This circuit board carries 14 fans and feeds them 12 V, 3.2 A in all. In mm: x from the tray's middle, y back from its front face.

- Fans: 40 square, bore 37.2, at x = ±20.5, y = 40.5 to 358.5 in steps of 53. They hang below and blow up through the board. M3 screws hold each at (-16, 16) and (16, -16) from its centre.
- Fan plugs: 29.5 behind each fan's centre.
- M3 supports: x = ±35 at y = 16, 120, 226, 332, 417; x = 0 at 385 and 417.
- Light pipe: 2 mm pegs at x = 0, y = 8.7 and 18.3.
- Steel around it: a side wall at x = -42. As far back as y = 19 the room narrows to x = -40.5 to 40, and it starts at y = 3.7. The tray ends at y = 424.

Indoor air up to 40 °C at the inlet; 4,000 boards a year.

Since the board is both wiring and mounting deck, I use 1.6 mm FR4, routed to shape. It is 82 mm wide and steps in to 78 mm in front of y = 21, so it slides into the narrow front with at least 1 mm to the steel. It runs from y = 5 to 422.5.

Air decides the openings. Each is a 41.2 mm circle cut by flats 36 and 38 mm apart, nearly the fan's whole bore. The flats leave 5 mm of board between the two columns and 2.5 mm at the outer edges, room for copper and some stiffness. At the two screwed corners a round land of 3.9 mm radius is kept, so 2.2 mm of board surrounds each hole.

Screw and support holes are 3.4 mm for M3, and the peg holes 2.2 mm. Inside corners are rounded to 1 mm, which a router bit can cut. The solid strips between rows take the plugs.

The model, in CadQuery:

```python
"""Fan board."""

import cadquery as cq

WINDOW_L = 38
WINDOW_D = 41.2
M3_CLEAR = 3.4
FAN_HOLES = 32
ROWS, ROW_PITCH, COLUMN_PITCH, FIRST_ROW = 7, 53, 41, 40.5
ROW_Y = [FIRST_ROW + i * ROW_PITCH for i in range(ROWS)]
GAP_Y = [y + ROW_PITCH / 2 for y in ROW_Y]
FANS = [(side * COLUMN_PITCH / 2, y) for y in ROW_Y for side in (-1, 1)]
FAN_CORNERS = [(-FAN_HOLES / 2, FAN_HOLES / 2), (FAN_HOLES / 2, -FAN_HOLES / 2)]
FAN_SCREWS = [(x + dx, y + dy) for x, y in FANS for dx, dy in FAN_CORNERS]
POST_X, FRONT_POST, REAR_POST = 35, 16, 417
SPACERS = [(-POST_X, REAR_POST), (POST_X, REAR_POST), (0, GAP_Y[-1])]
POSTS = [(x, y) for y in (FRONT_POST, *GAP_Y[1::2]) for x in (-POST_X, POST_X)] + [(0, REAR_POST)]
STANDOFFS = POSTS + SPACERS
PCB_T, PCB_R = 1.6, 1
BOARD_W, BOARD_START, BOARD_END, NOSE_W, NOSE_END = 82, 5, 422.5, 78, 21  # set back from the steel all round
OPENING_W, LOBE_R = 36, 3.9
LED_Y = 13.5
PEG_HOLE = 2.2
PEG_SPAN = 9.6
PEGS = [(0, LED_Y + side * PEG_SPAN / 2) for side in (-1, 1)]


def window(width):
    """A circle with four flats."""
    flats = cq.Workplane("XY").rect(width, WINDOW_L).extrude(PCB_T)
    return cq.Workplane("XY").circle(WINDOW_D / 2).extrude(PCB_T).intersect(flats)


lobes = (
    cq.Workplane("XY")
    .polarArray(FAN_HOLES / 2**0.5, -45, 360, 2)
    .circle(LOBE_R)
    .extrude(PCB_T)
)
opening = window(OPENING_W).cut(lobes).edges("|Z").fillet(PCB_R)

# Half the outline; the two rounds of the shoulder meet and take up the whole step
board = (
    cq.Workplane("XY")
    .moveTo(0, BOARD_START)
    .lineTo(NOSE_W / 2 - PCB_R, BOARD_START)
    .tangentArcPoint((PCB_R, PCB_R))
    .lineTo(NOSE_W / 2, NOSE_END - PCB_R)
    .tangentArcPoint((PCB_R, PCB_R))
    .tangentArcPoint((PCB_R, PCB_R))
    .lineTo(BOARD_W / 2, BOARD_END - PCB_R)
    .tangentArcPoint((-PCB_R, PCB_R))
    .lineTo(0, BOARD_END)
    .mirrorY()
    .extrude(PCB_T)
)
for x, y in FANS:
    board = board.cut(opening.translate((x, y, 0)))
for places, d in ((STANDOFFS + FAN_SCREWS, M3_CLEAR), (PEGS, PEG_HOLE)):
    board = board.cut(cq.Workplane("XY").pushPoints(places).circle(d / 2).extrude(PCB_T))

result = board
```
